Needed: 1,600 stiffeners a year, sixteen for each robot, to back the folded sheet walls of a square frame that centres load carriers on the deck. Taken from the frame's centre and the top of its base plate, the wall's inner face rises at 272 mm to a height of 30.4 mm, slopes in to 214 mm at a height of 72 mm, and ends in a level lip that reaches in to 190 mm. The folds have a 3 mm inside radius, and inside the frame stands an upright strip, 42 mm high, with its outer face at 150 mm. Carriers strike the slope as they settle, and in hard braking four stiffeners share 2.9 kN sideways.

A thin upright web is stiff in just the direction of the push, from the wall to the inner strip. Sheet of 3.04 mm, the frame's own kind of gauge, is enough for 0.7 kN each and welds to it without burning through. DC01 is laser-cut and tumbled, which suits so many small pieces.

The outline follows the wall, slope and lip, so the web backs the sheet wherever a carrier can touch it. From the lip's end it slopes in and down to the top of the strip at 42 mm, which keeps the frame's middle open.

Three corners are clipped by 6 mm: at the wall's foot and at the two folds. At the folds, a sharp corner would ride on the 3 mm bend radius and hold the rib off the flats.

CAD program (CadQuery, mm):

```python
"""Locator rib, drawn lying flat: x runs out from the frame's centre, y up from the top of its base plate."""

import math
import cadquery as cq

GAUGE_11 = 3.04
LOCATOR_FOOT, LOCATOR_TOP, LOCATOR_OPEN, LOCATOR_WALL, LOCATOR_H = 550, 430, 380, 32, 75
LOCATOR_THROAT = 300
LOCATOR_THROAT_H = 42
LOCATOR_SLOPE = math.atan2(LOCATOR_H - LOCATOR_WALL, (LOCATOR_FOOT - LOCATOR_TOP) / 2)
LOCATOR_INSIDE = [(LOCATOR_FOOT / 2 - GAUGE_11, 0), (LOCATOR_FOOT / 2 - GAUGE_11, LOCATOR_WALL - GAUGE_11 * math.tan(math.pi / 4 - LOCATOR_SLOPE / 2)),
                  (LOCATOR_TOP / 2 - GAUGE_11 * math.tan(LOCATOR_SLOPE / 2), LOCATOR_H - GAUGE_11), (LOCATOR_OPEN / 2, LOCATOR_H - GAUGE_11)]

rib = (
    cq.Workplane("XY")
    .workplane(offset=-GAUGE_11 / 2)
    .polyline([*LOCATOR_INSIDE, (LOCATOR_THROAT / 2, LOCATOR_THROAT_H), (LOCATOR_THROAT / 2, 0)])
    .close()
    .extrude(GAUGE_11)
    .edges("|Z")
    .filter(lambda e: e.Center().x > LOCATOR_TOP / 2 - GAUGE_11)
    .chamfer(6)
)

result = rib
```
